- Lid of a robot's connector box; it carries two sockets and a circuit board and takes the push and pull of the plugs.
- Datum: lid centre, x across, y up.
- Box rim: 220 × 116 mm outside, walls 6 mm, M4 threads at x ±103, y ±51, sponge gasket between.
- Motor socket at x −74: body 34 × 80 mm through the lid, flange 43 × 113 × 4.5 mm outside, M4 × 8 screws at ±16 and ±51.5 from its centre.
- Data socket at x −30: M20 thread, locked by a 24 mm nut behind.
- Board behind, centred at x 42: four spacers with M3 studs 4 mm long, at ±47 and ±37 from its centre.
- Spatter and dust outside. 400 needed yearly.

Everything on this lid is a flat cut-out or a thread, so it is one laser-cut blank of S235, tapped and zinc plated.

The thickness comes from the threads. The motor socket's upper and lower screws stand 51.5 mm from the middle, and the box's hollow ends at 52 mm, so nuts behind the lid would hit the rim. I tap the plate instead. At 4 mm it gives the M4 screws 3.5 mm of engagement, five turns, and they don't stick out behind. The M3 spacers use the full 4 mm.

The motor socket gets a 35 × 82 mm window, 0.5 mm clear at the sides and 1 mm at the ends. The data socket gets a 20.2 mm hole. The outline follows the box, with 6 mm corners, and the four lid holes are 4.5 mm.

CAD program (build123d, mm):

```python
"""Connector plate."""

import math
from collections import namedtuple
from build123d import *

PX, NX, PY, NY, PZ, NZ = (Vector(v) for v in ((1, 0, 0), (-1, 0, 0), (0, 1, 0), (0, -1, 0), (0, 0, 1), (0, 0, -1)))
CUT = Mode.SUBTRACT
PITCH = {3: 0.5, 4: 0.7, 5: 0.8, 6: 1, 8: 1.25, 10: 1.5, 12: 1.75, 16: 2, 25: 1.5, 32: 1.5}
CLEAR = {3: 3.4, 4: 4.5, 5: 5.5, 6: 6.6, 8: 9, 10: 11, 16: 17.5}
BOX_WIDE = 220
BOX_HIGH = 116


def tand(a):
    return math.tan(math.radians(a))


def plane(point, way):
    """The plane at point that faces way; its x is up, or +X if it faces up or down."""
    return Plane(origin=point, x_dir=PX if abs(way.Z) > 0.9 else PZ, z_dir=way)


def outline(corners):
    """A sketch through corners (u, v) or (u, v, radius)."""
    clockwise = sum(a[0] * b[1] - a[1] * b[0] for a, b in zip(corners, [*corners[1:], corners[0]])) < 0
    with BuildSketch() as sketch:
        with BuildLine():
            Polyline([c[:2] for c in corners[::-1 if clockwise else 1]], close=True)
        make_face()
        for corner in corners:
            if len(corner) > 2:
                fillet(sketch.vertices().sort_by_distance(corner[:2])[0], corner[2])
    return sketch.sketch


def oblong(u0, u1, v0, v1, r=None):
    return outline([(u, v, r) if r else (u, v) for u, v in ((u0, v0), (u1, v0), (u1, v1), (u0, v1))])


def turn(section, on=Plane.XY, mode=Mode.ADD):
    """Revolves the half section (radius, height[, fillet]) about the plane's normal."""
    revolve(on.location * (Plane.XZ * outline(section)), Axis(on.origin, on.z_dir), mode=mode)


def pad(sketch, on, length, draft=0, edge=0, mode=Mode.ADD):
    """Extrudes a sketch from a plane, with draft and a rounded far edge."""
    with BuildPart() as block:
        extrude(sketch, abs(length), dir=PZ, taper=draft)
        if edge:
            fillet(block.faces().sort_by(Axis.Z)[-1].edges(), edge)
    add(on.location * (block.part if length > 0 else block.part.mirror(Plane.XY)), mode=mode)


def rod(d, start, end, on=Plane.XY, mode=Mode.ADD):
    add(Solid.make_cylinder(d / 2, end - start, on.offset(start)), mode=mode)


def tube(bore, d, start, end, on=Plane.XY, mode=Mode.ADD):
    turn([(bore / 2, start), (d / 2, start), (d / 2, end), (bore / 2, end)], on, mode)


Facing = namedtuple("Facing", "way at d inner over", defaults=(0, 6))
Bore = namedtuple("Bore", "way at d depth rough lead over", defaults=(0, 0, 0))
Holes = namedtuple("Holes", "way points d depth kind sink sink_d over", defaults=("drill", 0, 0, 0))
BackFace = namedtuple("BackFace", "way at d depth through")
SideFace = namedtuple("SideFace", "way at out long depth over", defaults=(6,))


def core_d(h):
    """The drill that goes before a tap or a reamer."""
    if h.kind == "ream":
        return round(h.d, 1) - (0.2 if h.d < 13 else 0.25)
    return h.d - (PITCH[h.d] if h.kind == "tap" else 0)


def hole_section(h):
    """Half section of a drilled, reamed, tapped or flat-bottomed hole with its counterbore and the drill's point."""
    r = core_d(h) / 2
    end = h.depth + (3 * PITCH[h.d] if h.kind == "tap" else 1.5 if h.kind == "ream" else 0)
    mouth = [(h.sink_d / 2, h.over), (h.sink_d / 2, -h.sink), (h.d / 2, -h.sink)] if h.sink_d else [(h.d / 2, h.over)]
    step = [(h.d / 2, -h.depth), (r, -h.depth)] if end > h.depth else []
    return [(0, h.over), *mouth, *step, (r, -end), (0, -end - r * tand(31 if h.kind == "jig" else 20) * (r < 12.5 and h.kind != "flat"))]


def cutter(section, on):
    wire = Wire.make_polygon([(r, 0, z) for r, z in section])
    return on.location * Solid.revolve(Face(wire), 360, Axis.Z)


def machine(*features):
    """Cuts machined features from the part that is being built."""
    for f in features:
        if isinstance(f, Holes):
            add([cutter(hole_section(f), plane(p, f.way)) for p in f.points], mode=CUT)
        elif isinstance(f, Facing):
            tube(f.inner, f.d, 0, f.over, plane(f.at, f.way), CUT)
        elif isinstance(f, BackFace):
            rod(f.d, -f.depth, 0, plane(f.at, f.way), CUT)
        elif isinstance(f, SideFace):
            pad(oblong(0, f.over, -f.long / 2, f.long / 2), Plane(origin=f.at, x_dir=f.out, z_dir=f.way), -f.depth, mode=CUT)
        elif isinstance(f, Bore):
            r = f.d / 2
            mouth = [(r + f.lead, f.over + 0.1), (r + f.lead, 0), (r, -f.lead)] if f.lead else [(r, f.over + 0.1)]
            add(cutter([(0, f.over + 0.1), *mouth, (r, -f.depth), (0, -f.depth)], plane(f.at, f.way)), mode=CUT)
        else:
            on = Plane(origin=f.at, x_dir=f.along, z_dir=f.way).offset(-f.depth)
            pad(oblong(-f.long / 2, f.long / 2, -f.wide / 2, f.wide / 2, f.r), on, f.depth + f.over, mode=CUT)


LID_THICK = 4
LID_SCREWS = [(x * (BOX_WIDE / 2 - 7), y * (BOX_HIGH / 2 - 7)) for x in (-1, 1) for y in (-1, 1)]
POWER_SOCKET, POWER_WINDOW, DATA_SOCKET, DATA_HOLE = (-74, 0), (35, 82), (-30, 0), 20.2
SOCKET_SCREWS = [(POWER_SOCKET[0] + x, y) for x in (-16, 16) for y in (-51.5, 51.5)]  # size 16B housing
BOARD_AT = (42, 0)
BOARD_SIZE = (104, 84)
BOARD_HOLES = [(x * (BOARD_SIZE[0] / 2 - 5), y * (BOARD_SIZE[1] / 2 - 5)) for x in (-1, 1) for y in (-1, 1)]
SPACER_POINTS = [(BOARD_AT[0] + x, BOARD_AT[1] + y) for x, y in BOARD_HOLES]
LID_TAPS = [Holes(PZ, [Vector(x, y, LID_THICK) for x, y in points], d, LID_THICK + 2, "tap") for points, d in ((SOCKET_SCREWS, 4), (SPACER_POINTS, 3))]
tapped = True

with BuildPart() as plate:
    with BuildSketch():
        RectangleRounded(BOX_WIDE, BOX_HIGH, 6)
        with Locations(POWER_SOCKET):
            RectangleRounded(*POWER_WINDOW, 3, mode=CUT)
        with Locations(DATA_SOCKET):
            Circle(DATA_HOLE / 2, mode=CUT)
        with Locations(LID_SCREWS):
            Circle(CLEAR[4] / 2, mode=CUT)
    extrude(amount=LID_THICK)
    if tapped:
        machine(*LID_TAPS)

result = plate.part
```
